This insulator holds a live terminal cap above the earthed steel lid of a 525 V capacitor. Heights count from its lower seat.

- It stands on a 1 mm gasket over a 20 mm lid hole. An insulating spigot, 19.6 mm in diameter, rises through the hole to 10.3 mm.
- An M10 stud runs up the middle.
- A live metal cap, 30 mm in diameter, sits on top over a 1 mm gasket and presses down with 2,000 N.
- The outer surface gathers dust. It needs at least 25 mm of creepage from cap to lid.
- Neighbouring terminals are 70 mm away.
- Expected life is decades, at up to 55 °C; 1,800 are needed a year.

Glazed porcelain doesn't track or age under dust and voltage. It is turned before firing, then glazed, and its two seats are ground flat.

A plain cylinder would have to be about 25 mm tall. One shed, 46 mm across, lengthens the path instead: down the neck, over and under the shed and down the waist is about 30 mm in a height of only 18 mm. The shed's top slopes by 14° so that water runs off; dry dust still settles there, and the 25 mm of creepage allows for it. The outer edges have 1.5 mm radii for the glaze.

Below, a pocket 21 mm wide and 11.5 mm deep clears the spigot by 0.7 mm at the side and 1.2 mm on top. The bore is 12 mm for the stud. The wall at the waist is 6 mm: 2,000 N on that ring of 509 mm² is 3.9 MPa, low for porcelain in compression.

The part in FreeCAD (millimetres):

```python
"""Bushing."""

import math

import FreeCAD as App
import Part
from FreeCAD import Vector

BUSHING_H, SEAT_D, WAIST_D, SHED_D, NECK_D = 18, 38, 33, 46, 30
SEAT_H, SHED_Z, SHED_T, SHED_FALL, BUSHING_R = 4, 8.5, 4, 2, 1.5
BORE, POCKET_D, POCKET_H = 12, 21, 11.5

seat, waist, shed, neck, bore, pocket = (d / 2 for d in (SEAT_D, WAIST_D, SHED_D, NECK_D, BORE, POCKET_D))
half = [Vector(x, 0, z) for x, z in (
    (pocket, 0), (seat, 0), (seat, SEAT_H), (waist, SEAT_H + SHED_FALL / 2), (waist, SHED_Z),
    (shed, SHED_Z), (shed, SHED_Z + SHED_T), (neck, SHED_Z + SHED_T + SHED_FALL),
    (neck, BUSHING_H), (bore, BUSHING_H), (bore, POCKET_H), (pocket, POCKET_H))]

# Draw the half section, rounding the outer corners between the two ends
edges = []
last = half[0]
for i in range(1, len(half)):
    corner = half[i]
    if corner.x >= neck and 0 < corner.z < BUSHING_H:
        back = (half[i - 1] - corner).normalize()
        ahead = (half[(i + 1) % len(half)] - corner).normalize()
        angle = back.getAngle(ahead) / 2
        setback = BUSHING_R / math.tan(angle)
        start = corner + back * setback
        middle = corner + (back + ahead).normalize() * (BUSHING_R / math.sin(angle) - BUSHING_R)
        end = corner + ahead * setback
        edges.append(Part.LineSegment(last, start).toShape())
        edges.append(Part.Arc(start, middle, end).toShape())
        last = end
    else:
        edges.append(Part.LineSegment(last, corner).toShape())
        last = corner
edges.append(Part.LineSegment(last, half[0]).toShape())

bushing = Part.Face(Part.Wire(edges)).revolve(Vector(0, 0, 0), Vector(0, 0, 1), 360)

result = bushing
Part.show(result)
```
